The ankle servo of a walking robot turns its foot against this plate, which passes the torque up into the leg. All sizes are from the ankle axis, which runs fore and aft.

Requirements:
- Take the servo's one-armed horn on the front face, arm upwards. The hub is 6.95 mm across and reaches 3.2 mm behind the arm. A 1.4 x 5 mm tapping screw enters the 2 mm thick arm from behind, 13 mm above the axis.
- Clear the servo's gear cap, 4 mm behind the arm's face.
- Meet the underside of a 3 mm top plate, 29.5 mm up. That plate is 21 mm wide, with side notches 4.6 mm deep and 3.25 mm wide, and an M3 x 10 screw comes down through its middle.
- Clear the foot's surface, 18.5 mm below the axis, while it tilts up to 90° each way.
- Withstand the servo's stall, 0.18 N m.
- Yearly need: 4,000.

At stall the single horn screw, 13 mm from the axis, carries 0.18 / 0.013 = 14 N, and something at the axis must push back equally. A reamed 7 mm seat round the horn's hub does that. It is chamfered from the front, where the hub enters, and drilled in one jig with the 1.45 mm screw hole.

The plate is laser-cut from 3 mm acrylic, which leaves 1 mm to the servo's gear cap. Its lower end is a 10.5 mm radius about the axis, so it keeps the same 8 mm from the foot's surface as the foot tilts.

At the top, two 4.5 mm tabs enter the notches. Between them a cross slot holds an M3 nut 2.2 mm below the edge, and its channel runs 8 mm deep for the 7 mm of screw. If the preload has faded, the shoulders 6 mm from the screw make it pull 0.18 / 0.006 = 30 N. The slot's inner corners on the loaded side are rounded against cracks.

The part in FreeCAD (millimetres):

```python
"""Front leg plate, lying on its rear face: z is the ankle axis and points forward, y points up the leg."""

import FreeCAD as App
import Part
from FreeCAD import Vector

SHEET = 3  # cast sheet; each lot is measured, and the top plate's notches follow it
LEAD_IN = 0.3
M3_HOLE = 3.2
TAPPING_HOLE = 1.45
NUT_NECK = 2.2
NUT_SLOT_DEPTH = 8
NUT_POCKET, NUT_RELIEF_R = (5.7, 2.6), 0.4
HUB_HOLE = 7
ANKLE_SCREW_R = 13
LEG_W = 21
LEG_TAB = 4.5
LEG_DROP = 29.5


def pair(x, y):
    return [Vector(-x, y, 0), Vector(x, y, 0)]


def nut_slot(neck):
    """The cross slot for an M3 screw and its nut, rising from a plate's edge."""
    x = M3_HOLE / 2
    pocket_x = NUT_POCKET[0] / 2
    pocket_end = neck + NUT_POCKET[1]
    relief_mid = neck + NUT_RELIEF_R
    relief_end = neck + 2 * NUT_RELIEF_R

    # rounds the two loaded corners
    right = Part.Arc(
        Vector(pocket_x, neck, 0),
        Vector(pocket_x + NUT_RELIEF_R, relief_mid, 0),
        Vector(pocket_x, relief_end, 0),
    ).toShape()
    left = Part.Arc(
        Vector(-pocket_x, relief_end, 0),
        Vector(-pocket_x - NUT_RELIEF_R, relief_mid, 0),
        Vector(-pocket_x, neck, 0),
    ).toShape()
    inner = Part.makePolygon([
        Vector(pocket_x, relief_end, 0),
        Vector(pocket_x, pocket_end, 0),
        Vector(x, pocket_end, 0),
        Vector(x, NUT_SLOT_DEPTH, 0),
        Vector(-x, NUT_SLOT_DEPTH, 0),
        Vector(-x, pocket_end, 0),
        Vector(-pocket_x, pocket_end, 0),
        Vector(-pocket_x, relief_end, 0),
    ])
    mouth = Part.makePolygon([
        Vector(-pocket_x, neck, 0),
        Vector(-x, neck, 0),
        Vector(-x, 0, 0),
        Vector(x, 0, 0),
        Vector(x, neck, 0),
        Vector(pocket_x, neck, 0),
    ])
    slot = Part.Wire([right, inner, left, mouth])
    return Part.Face(slot).extrude(Vector(0, 0, SHEET))


def tenon(width):
    """A tab through one sheet, rising from a plate's edge, with a lead-in at its corners."""
    x = width / 2
    outline = Part.makePolygon([
        Vector(-x, 0, 0),
        Vector(x, 0, 0),
        Vector(x, SHEET - LEAD_IN, 0),
        Vector(x - LEAD_IN, SHEET, 0),
        Vector(-x + LEAD_IN, SHEET, 0),
        Vector(-x, SHEET - LEAD_IN, 0),
        Vector(-x, 0, 0),
    ])
    return Part.Face(outline).extrude(Vector(0, 0, SHEET))


def lug(reach, neck):
    """A round-ended plate about the ankle axis, with two tabs and a nut slot at its far edge."""
    r = LEG_W / 2
    end = Part.Arc(Vector(-r, 0, 0), Vector(0, -r, 0), Vector(r, 0, 0)).toShape()
    sides = Part.makePolygon([
        Vector(r, 0, 0),
        Vector(r, reach, 0),
        Vector(-r, reach, 0),
        Vector(-r, 0, 0),
    ])
    body = Part.Face(Part.Wire([end, sides])).extrude(Vector(0, 0, SHEET))
    tabs = [tenon(LEG_TAB).translated(p) for p in pair((LEG_W - LEG_TAB) / 2, reach)]
    slot = nut_slot(neck).rotated(Vector(0, 0, 0), Vector(0, 0, 1), 180)
    slot = slot.translated(Vector(0, reach, 0))
    return body.multiFuse(tabs).removeSplitter().cut(slot)


plate = lug(LEG_DROP, NUT_NECK)
plate = plate.cut(Part.makeCylinder(HUB_HOLE / 2, SHEET + 2, Vector(0, 0, -1)))
plate = plate.cut(Part.makeCone(HUB_HOLE / 2, HUB_HOLE / 2 + LEAD_IN, LEAD_IN, Vector(0, 0, SHEET - LEAD_IN)))
plate = plate.cut(Part.makeCylinder(TAPPING_HOLE / 2, SHEET + 2, Vector(0, ANKLE_SCREW_R, -1)))

result = plate.removeSplitter()
Part.show(result)
```
